The fuse bases, contact block, cover and separators of a tap-off box are screwed to this pan, which holds them 18.5 mm in front of the back wall and must enter through a 556 x 356 mm opening. From the wall's centre, in mm, it sits on M6 studs at x -170 and 150, y ±165, and carries four fuse or neutral bases centred at x 100, y ±40 and ±120 (M6 at -12.5, 15 and 12.5, -15 from each centre), a contact block (M6 at x -88.5 and -28.5, y ±80), a cover (M6 at x -241 and 4, y ±80) and three separators (4.2 mm screws from behind at x 55 and 185, y 0 and ±80). A 72 x 162.5 mm collar rises through it at x -192, y 0, other studs stand 14.5 mm high behind it, and a 20 mm wide earth terminal comes forward at x 187.5, y 165; fuses are pulled with up to 200 N, and 2,000 pans are needed yearly.

A folded hat section gives a flat face at the right height and two feet on the wall. In 1.9 mm sheet it leaves 16.6 mm behind the face, 2.1 more than the studs there need.

The feet are 22 mm wide, with the mounting studs in their middle. Over the feet the pan measures 352 mm, so it passes the 356 mm opening.

Nobody can hold a nut behind the pan once it is in the box. Sixteen M6 nuts are therefore pressed in from the back, and bases, block and cover are screwed on from the front. The separators' screws come from behind, so those go on at the bench.

A 74 x 165 mm window clears the collar by about 1 mm all round. One corner is cut away to let the earth terminal through.

Laser and brake suit 2,000 a year, and galvanised sheet needs no further coat inside the box. How far the flat face gives under a 200 N fuse pull is to be tested.

The part in build123d (millimetres):

```python
"""Mounting pan. Its x and y run from the wall's centre; z = 0 is the front of the flat face, 18.5 in front of the wall.

Heights named _Z count from the box's underside, 200 below that centre, and levels named _Y from the door's face toward the back."""

from build123d import *

T = 1.52
PLATE = 1.9
CLEAR_4 = 4.5
CLINCH_HOLE = 8.7
STUD_HOLE = 7
H = 400
D = 200
BACK_Y = D - T
POLES_Z = (80, 160, 240, 320)  # L3, L2, L1, N
GAPS_Z = [(a + b) / 2 for a, b in zip(POLES_Z, POLES_Z[1:])]
PAN_X, PAN_W, PAN_FOOT, PAN_Y = (-251, 206), 308, 22, 180
FUSE_X = 100
NH1_STUDS = 175
NH1_HOLES = [(-12.5, 15), (12.5, -15)]
SWITCH_X = -58.5
BLOCK_HOLES = [(x, y) for x in (-30, 30) for y in (-80, 80)]
COVER_X = -118.5
COVER_L = 230
COVER_EARS = [(s * (COVER_L / 2 + 7.5), y) for s in (-1, 1) for y in (-80, 80)]
SEPARATOR_X = 120
SEPARATOR_SCREWS = 130
TRUNK_Z = 220
BAR_PITCH = 40
SHROUD_Z = TRUNK_Z - BAR_PITCH / 2
JAW_X = -192
COLLAR_W = 72
SHROUD_L = 163
PE_X = FUSE_X + NH1_STUDS / 2
PAN_STUDS = [(x, H / 2 + s * (PAN_W / 2 + 11)) for x in (-170, 150) for s in (-1, 1)]
PAN_NUTS = ([(FUSE_X + x, z + y) for z in POLES_Z for x, y in NH1_HOLES] + [(SWITCH_X + x, H / 2 + y) for x, y in BLOCK_HOLES]
            + [(COVER_X + x, H / 2 + y) for x, y in COVER_EARS])
SEPARATOR_HOLES = [(SEPARATOR_X + s * SEPARATOR_SCREWS / 2, z) for z in GAPS_Z for s in (-1, 1)]


def section(points, t, radius=None):
    """A bent sheet's section, from the corners of its middle line and its inside radius."""
    with BuildSketch() as s:
        with BuildLine():
            FilletPolyline(*points, radius=(radius or t) + t / 2)
        trace(line_width=t)
    return s.sketch


def both_sides(points):
    return [(-x, y) for x, y in reversed(points)] + points


web, foot = (PAN_W - PLATE) / 2, PAN_Y - BACK_Y + PLATE / 2
with BuildPart() as p:
    with BuildSketch(Plane.YZ.offset(PAN_X[0])):
        add(section(both_sides([(web, -PLATE / 2), (web, foot), (PAN_W / 2 + PAN_FOOT, foot)]), PLATE))
    extrude(amount=PAN_X[1] - PAN_X[0])
    with BuildSketch(Plane.XY.shift_origin((0, -H / 2, 0))):
        with Locations((JAW_X, SHROUD_Z)):
            RectangleRounded(COLLAR_W + 2, SHROUD_L + 2, 4)
        with Locations((PE_X - 22, (H + PAN_W) / 2 - 6)):  # room for the earth terminal
            RectangleRounded(60, 40, 2, align=Align.MIN)
        for d, places in (CLINCH_HOLE, PAN_NUTS), (STUD_HOLE, PAN_STUDS), (CLEAR_4, SEPARATOR_HOLES):
            with Locations(*places):
                Circle(d / 2)
    extrude(amount=PAN_Y - D, mode=Mode.SUBTRACT)

result = p.part
```
